At the front of each small telescope a glass lens sits in a moulded barrel. This piece finishes the barrel's mouth and guards the glass when the glasses are laid face down. Datum: the barrel's front end.

- The barrel is 25.6 mm across outside, and straight for 7 mm behind its front end.
- The lens is 23.5 mm across. Its crown stands 0.6 mm out of the barrel.
- At least 22.5 mm must stay clear for the light.
- If the lens's bond fails, the glass must not fall out forward.
- An arm passes close behind. Nothing may reach further than 4.6 mm back from the barrel's front end.
- It is handled and wiped daily, so no sharp edges.
- Two per product: 60,000 a year.

The piece takes the knocks and has little room, so a thin metal wall suits it. I turn it from 6061 aluminium tube, with the bore, the lip and the outside in one chucking, so that they run true to each other.

The bore is 25.8 mm, which leaves 0.1 mm all round for glue on the barrel. With 27.4 mm outside, the wall is 0.8 mm. The ring is 5.2 mm long; 4.3 mm of that grips the barrel, just short of the arm.

A lip 0.9 mm thick butts on the barrel's end. The crown stands out by 0.6 mm, so it lies 0.3 mm behind the ring's face and doesn't touch the table. The lip's opening is 22.8 mm. That lets the light through but is smaller than the 23.5 mm glass, which therefore can't drop out. The outer edges are broken by 0.15 mm. So is the front edge of the opening: left square, it would be a sharp corner just where a finger or cloth wipes round the glass. The other 0.75 mm of the lip keeps the 22.8 mm opening.

CAD program (CadQuery, mm):

```python
"""Ring, along y from its front face; the barrel's front end lies at y = RING_LIP."""

import cadquery as cq

RING_D, RING_L, RING_LIP, RING_BREAK, APERTURE = 27.4, 5.2, 0.9, 0.15, 22.8
MOUTH_D = 25.6
GLUE_GAP = 0.2


def turned(*points):
    """A solid of revolution about y from points (diameter, y)."""
    return (
        cq.Workplane("XY")
        .polyline([(d / 2, y) for d, y in points])
        .close()
        .revolve(360, (0, 0, 0), (0, 1, 0))
    )


def make_ring():
    bore, c = MOUTH_D + GLUE_GAP, RING_BREAK
    return turned(
        (APERTURE, c),
        (APERTURE + 2 * c, 0),
        (RING_D - 2 * c, 0),
        (RING_D, c),
        (RING_D, RING_L - c),
        (RING_D - 2 * c, RING_L),
        (bore, RING_L),
        (bore, RING_LIP),
        (APERTURE, RING_LIP),
    )


result = make_ring()
```
